Design the frame that holds the front window on a robot's camera head.

The head's front face is 120 × 116 mm. An O-ring lies in it, in a groove 2 mm wide whose middle line is 105 × 101 mm with 4.5 mm corners. Outside the groove are twenty M3 threads: five along each side, on a rectangle of 111 × 107 mm. Each row is centred on its side, with a pitch of 22.2 mm along the long sides and 21.4 along the short.

From that face outward come a 3 mm camera plate, a foam cushion pressed to 2.2 mm, and the glass, 102 × 98 × 5 mm with 4 mm corners. The cameras need a clear view of 96 × 92 mm.

Inside pressure reaches 5 kPa and pushes the glass outward. Rain must run off, and a 0.5 kg probe may be clamped to the frame. Up to 15 mm of depth is available. Twenty a year.

Pressure pushes the glass out with 0.005 × 102 × 98 = 50 N. The frame therefore holds it from the front, behind a lip, where pressure seats the glass instead of peeling it off. Glue between lip and glass seals the joint all round, and the foam gives way by the glue's thickness.

The frame is milled from both sides out of 12 mm 6061-T6. From behind, a pocket of 102.6 × 98.6 mm takes plate, cushion and glass. Its depth is their sum, 3 + 2.2 + 5 = 10.2 mm. That leaves a lip 1.8 mm thick, which laps the glass by 3 mm all round and frees the full view. A 1.2 mm chamfer on the lip's edge keeps it out of slanting sight lines.

The pocket's edge stops 0.2 mm inside the O-ring's groove, so the ring still meets flat metal. The M3 heads sink 6 mm. Their counterbores leave walls of 1.2 mm to the pocket and 1.5 to the outside, which is as narrow as this frame should get.

The model, in FreeCAD:

```python
"""Head bezel."""

import FreeCAD as App
import Part
from FreeCAD import Vector

CLEAR = {3: 3.4, 4: 4.5, 5: 5.5, 6: 6.6, 8: 9}
COUNTERBORE = {3: 6, 4: 8, 5: 10, 6: 11}
HEAD_W = 120
HEAD_H = 116
HEAD_BEZEL_T, HEAD_GLASS, HEAD_SIGHT, HEAD_BEVEL, MASK_T, GLASS_T = 12, (102, 98), (96, 92, 3.5), 1.2, 3, 5
CUSHION_GAP = 2.2
PANE_AT = MASK_T + CUSHION_GAP


def border(width, length, across, along):
    """A row of screws on each side of a rectangle, with none in the corners."""
    return ([(width * ((k + 0.5) / across - 0.5), y * length / 2) for y in (-1, 1) for k in range(across)]
            + [(x * width / 2, length * ((k + 0.5) / along - 0.5)) for x in (-1, 1) for k in range(along)])


def counterbore(x, y, z, m, depth, sunk):
    """The cutter of a counterbored screw hole, down from z."""
    hole = Part.makeCylinder(CLEAR[m] / 2, depth + 1, Vector(x, y, z - depth - 0.5))
    head = Part.makeCylinder(COUNTERBORE[m] / 2, sunk + 0.5, Vector(x, y, z - sunk))
    return hole.fuse(head)


def slab(width, length, radius, z0, z1):
    """A rectangle with round corners, from z0 to z1."""
    box = Part.makeBox(width, length, z1 - z0, Vector(-width / 2, -length / 2, z0))
    corners = [e for e in box.Edges if abs(e.CenterOfMass.z - (z0 + z1) / 2) < 1e-4]
    return box.makeFillet(radius, corners)


HEAD_SCREWS = border(HEAD_W - 9, HEAD_H - 9, 5, 5)

bezel = slab(HEAD_W, HEAD_H, 1, 0, HEAD_BEZEL_T)
bezel = bezel.cut(slab(HEAD_GLASS[0] + 0.6, HEAD_GLASS[1] + 0.6, 3.5, 0, PANE_AT + GLASS_T))
bezel = bezel.cut(slab(*HEAD_SIGHT, 0, HEAD_BEZEL_T))

sight_edges = [e for e in bezel.Edges
               if abs(e.CenterOfMass.z - HEAD_BEZEL_T) < 1e-4
               and abs(e.CenterOfMass.x) < HEAD_SIGHT[0] / 2 + 0.1
               and abs(e.CenterOfMass.y) < HEAD_SIGHT[1] / 2 + 0.1]
bezel = bezel.makeChamfer(HEAD_BEVEL, sight_edges)

bezel = bezel.cut([counterbore(x, y, HEAD_BEZEL_T, 3, HEAD_BEZEL_T, HEAD_BEZEL_T / 2) for x, y in HEAD_SCREWS])

result = bezel
Part.show(result)
```
